- Holds a satellite receiver with compass on top of a thin mast.
- Mast: 5 mm round aluminium rod, vertical.
- Receiver: 50 mm across, 30 g, with a flat underside 32 mm in diameter and no screw holes.
- The receiver must be turned to face forward after assembly, then stay put. It must also lift off for service.
- The compass is disturbed by magnetic material.
- Load: three times the receiver's weight in a hard landing, about 0.9 N in any direction.
- One a year.

The receiver has only a flat underside to hold it by, so it needs a plate to stick to and a socket for the rod. One turned piece gives both, square to each other, and 6061 aluminium doesn't disturb the compass.

The flange is 21 mm across and 2 mm thick, well inside the 32 mm flat, with about 350 mm² for double-sided tape; 0.9 N on that is negligible. Below it is a 10 mm barrel with a 5.1 mm bore, 8 mm deep. The closed end seats on the rod's tip and sets the height.

One radial M2.5 screw, 4 mm from the lower end, clamps the rod. It sits only 6.5 mm below the receiver, so it must be A4 stainless steel or brass; a plain steel screw would disturb the compass. The 2.45 mm wall gives it about one diameter of thread. Slackened, it lets the head turn for the compass heading or lift off. The lower edges are chamfered 0.4 mm to lead the rod in.

The part in CadQuery (millimetres):

```python
"""Mast head."""

import cadquery as cq

MAST_BORE = 5.1
HEAD_D, HEAD_H, HEAD_BORE_H, HEAD_SCREW_Z = 10, 10.5, 8, 4
HEAD_FLANGE_D, HEAD_FLANGE_T = 21, 2

flange = (
    cq.Workplane("XY")
    .workplane(offset=HEAD_H - HEAD_FLANGE_T)
    .circle(HEAD_FLANGE_D / 2)
    .extrude(HEAD_FLANGE_T)
)
bore = cq.Workplane("XY").circle(MAST_BORE / 2).extrude(HEAD_BORE_H)
screw_hole = (
    cq.Workplane("XZ", origin=(0, 0, HEAD_SCREW_Z)).circle(2.5 / 2).extrude(HEAD_D)
)

head = (
    cq.Workplane("XY")
    .circle(HEAD_D / 2)
    .extrude(HEAD_H)
    .union(flange)
    .cut(bore)
    .faces("<Z")
    .edges()
    .chamfer(0.4)
    .cut(screw_hole)
)

result = head
```
